Under the nose of a robot's outer arm, this part holds the bearing of the rotary nut that guides and turns the tool shaft; z counts up from the nose's flat seat, which has a 76 mm bore and five M4 threads on an 88 mm circle at −80°, 0°, 80°, 150° and 210°. The bearing's outer ring is 48 mm across and reaches 19 mm below a 64 mm flange with six M4 holes on 56 mm, and nut, ring and a 69 mm belt pulley above them go up into the nose from below as one unit; a guard sleeve hangs beneath on three M3 screws, also on 56 mm. The belt pulls with 314 N about 26 mm above the seat, the tool pulls sideways with about 250 N up to 300 mm below it, fitters need a fixed line to set the shaft's zero angle by, and 1,500 are made yearly.

Because nut and pulley enter from below, the adapter closes the nose behind them and carries the bearing. All its fits are round and share one axis, so it is turned from 6061 bar, then drilled.

A pilot 4 mm high and 75.96 mm across centres it in the nose with 0.04 mm of play. The 48 mm bore is 22 mm long and holds the ring over its full 19 mm, against tilt from the tool. The bearing's flange rests on top of the pilot.

Below the seat the body is 18 mm thick. The five M4 heads are sunk 5 mm into its lower face. The M3 threads for the sleeve are turned 30° from the bearing's M4 threads on the same circle. The zero line is engraved 0.5 mm deep in the lower face.

CAD program (CadQuery, mm):

```python
"""Nut adapter."""

import math
import cadquery as cq

FIT = 0.04  # a pilot's play, off the shaft
LEAD_IN = 0.5
PITCH = {3: 0.5, 4: 0.7}
CLEAR = {4: 4.5}
SINK = {4: 8}
RUN_OUT = 3  # pitches of core hole under a blind thread


def polar(radius, angle):
    return radius * math.cos(math.radians(angle)), radius * math.sin(math.radians(angle))


def bolt_circle(d, count, start=0):
    return [polar(d / 2, start + 360 * k / count) for k in range(count)]


PILOT = 4
MARK, MARK_LINE = (3, 14), 0.5  # zero marks: width, length; depth where engraved
NOSE_SEAT = 215
NOSE_BORE = 76
NOSE_PCD = 88
NUT_D = 48
NUT_PCD = 56
ADAPTER_D = 100
ADAPTER_BOTTOM = 197
ROLL_LINE_X = -41  # the zero line in the lower face; at zero the flat on the tool shaft faces it


def level(z):
    return cq.Workplane("XY", origin=(0, 0, z))


def tapped(plane, points, size, depth):
    """Blind threads, with the core hole under them."""
    core_depth = depth + math.copysign(RUN_OUT * PITCH[size], depth)
    return (
        plane.pushPoints(points).circle(size / 2).extrude(depth)
        .pushPoints(points).circle((size - PITCH[size]) / 2).extrude(core_depth)
    )


ADAPTER_HOLES = [polar(NOSE_PCD / 2, way) for way in (-80, 0, 80, 150, 210)]
ADAPTER_LOW, SLEEVE_SCREWS = ADAPTER_BOTTOM - NOSE_SEAT, bolt_circle(NUT_PCD, 3, 30)
ADAPTER_PROFILE = [
    (NUT_D / 2, ADAPTER_LOW),
    (ADAPTER_D / 2 - 0.5, ADAPTER_LOW),
    (ADAPTER_D / 2 - 0.5, ADAPTER_LOW + 7),
    (ADAPTER_D / 2 + 1, ADAPTER_LOW + 10),
    (ADAPTER_D / 2 + 1, 0),
    ((NOSE_BORE - FIT) / 2, 0),
    ((NOSE_BORE - FIT) / 2, PILOT),
    (NUT_D / 2, PILOT),
]

adapter = (
    cq.Workplane("XZ")
    .polyline(ADAPTER_PROFILE).close()
    .revolve(360, (0, 0, 0), (0, 1, 0))
    # the upper edge of the rim, then both edges of each end face
    .edges(cq.selectors.RadiusNthSelector(-1)).edges(">Z").chamfer(LEAD_IN)
    .faces("<Z or >Z").edges().chamfer(LEAD_IN)
)

adapter = (
    adapter
    .cut(level(ADAPTER_LOW).pushPoints(ADAPTER_HOLES).circle(CLEAR[4] / 2).extrude(-ADAPTER_LOW))
    .cut(level(ADAPTER_LOW).pushPoints(ADAPTER_HOLES).circle(SINK[4] / 2).extrude(5))
    .cut(tapped(level(PILOT), bolt_circle(NUT_PCD, 6), 4, -8))
    .cut(tapped(level(ADAPTER_LOW), SLEEVE_SCREWS, 3, 6))
    .cut(level(ADAPTER_LOW).center(ROLL_LINE_X, 0).slot2D(MARK[1], MARK[0]).extrude(MARK_LINE))
)

result = adapter
```
